- A fixed pivot for one end of a lifting link on a pipe crawler's camera arm.
- Seat: a blind hole 16 deep, bored to suit, in aluminium that yields at 276 MPa.
- Link: its middle plane is 18.4 outside the seat's mouth. Its bush has an 8 bore and is 5.9 long with its flange; the flange starts 15 outside the mouth.
- A loose cap with an M4 countersunk screw keeps the link on, and must come off for service.
- When the arm folds, another link closes round the post with a notch 13.2 wide.
- Load: 4.5 kN across the post at the link, when the camera hits an obstacle. Otherwise slow swinging through 50°.
- Wet, with sewage and grit.
- Four per crawler, 600 a year.

A 4.5 kN load 18.4 mm out from its seat makes this a bending problem: 83 N m at the mouth. The notch allows little more than 12 mm, and at 12 the stress is 83,000 / 170 = 488 MPa. Stainless 420 hardened to about 34 HRC bears some 800.

The seat limits the size too. Its edge pressure is 255 MPa at 12 mm. At 10 it would be 307, above the aluminium's yield.

Shank and journal are one piece, turned from bar, hardened and ground. The shank is 12.03 for a press fit and 30.9 long, so its shoulder stops 0.1 short of the bush's flange. The journal is 7.95 × 6.1, and leaves the link free under its cap.

The end is tapped M4, 7.5 deep. The 3.3 tap drill runs right through, which lets the air out of the blind seat as the post goes in.

The model, in FreeCAD:

```python
"""Pivot post, along z from the floor of its seat; the seat's mouth is at z = 16.

LOWER_Y and POST_Y are the link's inner face and the seat's floor, from the crawler's centre plane.
"""

import FreeCAD as App
import Part
from FreeCAD import Vector

PITCH = {1.6: 0.35, 2: 0.4, 2.5: 0.45, 3: 0.5, 4: 0.7, 5: 0.8, 6: 1, 10: 1.5}
RUN = 0.05
PIN_PRESS = 0.03  # by which a pressed pin or dowel is tight
LOWER_Y = 53
PIVOT_D = 8
JOURNAL_L = 6.1
POST_D = 12
POST_Y = 21
PIVOT_THREAD = 7.5
Z = Vector(0, 0, 1)


def chamfered(shape, z, size):
    """Chamfers the circular edge at height z."""
    return shape.makeChamfer(size, [e for e in shape.Edges if abs(e.CenterOfMass.z - z) < 1e-4])


seat = POST_D
length = LOWER_Y + 5 - JOURNAL_L - POST_Y

d, journal, end, core = seat + PIN_PRESS, PIVOT_D - RUN, length + JOURNAL_L, 4 - PITCH[4]
pin = chamfered(Part.makeCylinder(d / 2, length), 0, 0.5)
pin = pin.fuse(chamfered(Part.makeCylinder(journal / 2, JOURNAL_L, Z * length), end, 0.3)).removeSplitter()
pin = pin.cut(Part.makeCylinder(core / 2, end + 2, Z * -1))
pin = pin.cut(Part.makeCylinder(4 / 2, PIVOT_THREAD, Z * (end - PIVOT_THREAD)))

result = pin
Part.show(result)
```
